A robot's wheels push sideways on a hanging plate, and that plate needs bracing against the battery bay. Design the brace.

It spans the 137 mm between two parallel upright faces. At one end is the bay's side, 8 mm thick; at the other the hanger, 10 mm thick. Both have a 5.5 mm hole on the same level axis, open from the far side. The brace carries 165 N, in push or in pull, and the direction changes whenever the robot does.

Keep within a 40 mm circle round the axis, as a suspension arm moves below. At the bay end there is only 10 mm below the axis, as the bay's floor stands out 2 mm past the side. Twenty a year, for dry rooms.

At 165 N strength hardly matters: around an M5 thread a 10 mm bar still has about 59 mm² of metal, so the stress is 3 MPa. What matters is a square seat at both ends and a fixed length.

I take 10 mm round 6061-T6 bar and face it to 137 mm in a collet, which keeps both ends square to the axis. The end faces reach 2.25 mm beyond the 5.5 mm holes all round, so push goes straight into the plates.

Each end is tapped M5, 14 mm deep. An M5 x 20 screw through the 8 mm side enters by 12 mm, and through the 10 mm hanger by 10 mm, so one screw length serves both ends without bottoming.

The part in FreeCAD (millimetres):

```python
"""Hanger stay, drawn upright: its level axis is z here, from the bay's side at z = 0 to the hanger."""

import FreeCAD as App
import Part
from FreeCAD import Vector

UP = Vector(0, 0, 1)
DOWN = Vector(0, 0, -1)
TRIPOD = 6.35  # 1/4-20 UNC, to ISO 1222; the others are metric
PITCH = {2.5: 0.45, 3: 0.5, 4: 0.7, 5: 0.8, TRIPOD: 1.27, 8: 1.25, 12: 1.5}
CORE = {3: 2.5, 4: 3.3, 5: 4.2, TRIPOD: 5.1, 8: 6.8, 12: 10.5}
SIDE_RIB_X, INNER_RIB_X = 293, 147
PLATE = 8
HANGER_THICK = 10
CENTRE_HANGER_X = 9
STAY = 10
HANGER_FACE_X = (CENTRE_HANGER_X + HANGER_THICK / 2, SIDE_RIB_X - HANGER_THICK / 2)


def pilot(d, depth):
    """Diameter and depth of the drill that opens a tapped hole."""
    return CORE[d], depth + 3 * PITCH[d]


def drill(shape, table):
    """Cuts a table of tapped holes; blind ones end in the point of a 118 degree drill."""
    for thread, point, along, depth in table:
        d, drilled = pilot(thread, depth)
        cutter = Part.makeCylinder(thread / 2, depth, point, along).multiFuse([
            Part.makeCylinder(d / 2, drilled, point, along),
            Part.makeCone(d / 2, 0, 0.3 * d, point + along * drilled, along),
        ])
        shape = shape.cut(cutter)
    return shape.removeSplitter()


STAY_START = INNER_RIB_X + PLATE / 2
STAY_LENGTH = HANGER_FACE_X[1] - STAY_START
STAY_HOLES = [(5, Vector(0, 0, z), way, 14) for z, way in ((0, UP), (STAY_LENGTH, DOWN))]

stay = Part.makeCylinder(STAY / 2, STAY_LENGTH)
stay = drill(stay, STAY_HOLES)

result = stay
Part.show(result)
```
